Two people lift a patrol robot of about 60 kg into a van by handles on its upper edges. In the worst case two of the four handles carry it all, so each must bear 300 N straight up. A handle stands on a bevelled surface whose square direction leans 44.5° from vertical. Its two feet are 120 mm apart and rest on steel spacers 8 mm across, flush with the plastic cover. Under them, a 2.28 mm steel rail has a 5.5 mm hole at each foot, reached from inside; spacer and rail together are 6.3 mm thick. Four fingers must fit beneath, with at least 20 mm of room. The handles live outdoors and get knocked. The firm builds 120 robots a year, so 480 handles.

A bent rod has no joints to crack and no edges to cut a hand. I take 304 stainless, 9.525 mm thick, polished, because paint would chip here.

If all 300 N pulls at the middle of the 120 mm span and the feet give no help, the bending is 300 × 120 / 4 = 9 N m. Over a modulus of 84.8 mm³ that is 106 MPa, about half the yield of 304.

The lift is upright but the handle leans, so 300 × sin 44.5° = 210 N also pushes the grip sideways, 29 mm above the feet. That tips each foot with 105 × 29 = 3 N m. Over the spacer's edge, 4 mm from the screw's axis, this asks 760 N of each M5 screw, and the pull square to the bevel adds 107 N. Tightened to 3 N m, a screw clamps with about 3 kN, so the feet stay down.

The grip's centre line stands 29 mm above the feet, which leaves 24 mm for fingers. Two bends of 14.5 mm radius leave 14.5 mm of straight leg at each foot. An M5 thread, 10 mm deep, fits in that straight part with its drill point, and 2.3 mm of wall stays round it. Screws from inside draw the square-cut feet onto the spacers, so the lift goes into the steel rail and the plastic is not squeezed.

The model, in CadQuery:

```python
"""Handle, drawn upright: the feet stand on z = 0, and z runs square to the bevel, 44.5 degrees from the vertical of the lift."""

import math
import cadquery as cq

BOTH = (-1, 1)
PITCH = {3: 0.5, 4: 0.7, 5: 0.8, 6: 1, 8: 1.25, 10: 1.5}  # ISO 261


def tan(a):
    return math.tan(math.radians(a))


HANDLE_SPAN = 120
HANDLE_RISE = 29
HANDLE_D = 9.525
HANDLE_BEND_R = 14.5
HANDLE_TAP = 10


def drill(body, points, d, depth):
    """Cuts holes into the piece being built. A blind thread is drilled three pitches deeper than it is tapped."""
    r = d / 2
    core, deep = r - PITCH[d] / 2, depth + 3 * PITCH[d]
    wall = [(0, -1), (r, -1), (r, depth), (core, depth), (core, deep), (0, deep + core / tan(59))]
    tool = cq.Workplane("XZ").polyline(wall).close().revolve(360, (0, 0), (0, 1))
    for x, y in points:
        body = body.cut(tool.translate((x, y, 0)))
    return body


HANDLE_THREADS = [(i * HANDLE_SPAN / 2, 0) for i in BOTH]

half = HANDLE_SPAN / 2
path = (
    cq.Workplane("XZ")
    .moveTo(-half, 0)
    .lineTo(-half, HANDLE_RISE - HANDLE_BEND_R)
    .tangentArcPoint((HANDLE_BEND_R, HANDLE_BEND_R))
    .lineTo(half - HANDLE_BEND_R, HANDLE_RISE)
    .tangentArcPoint((HANDLE_BEND_R, -HANDLE_BEND_R))
    .lineTo(half, 0)
)
handle = cq.Workplane("XY", origin=(-half, 0, 0)).circle(HANDLE_D / 2).sweep(path)
handle = drill(handle, HANDLE_THREADS, 5, HANDLE_TAP)

result = handle
```
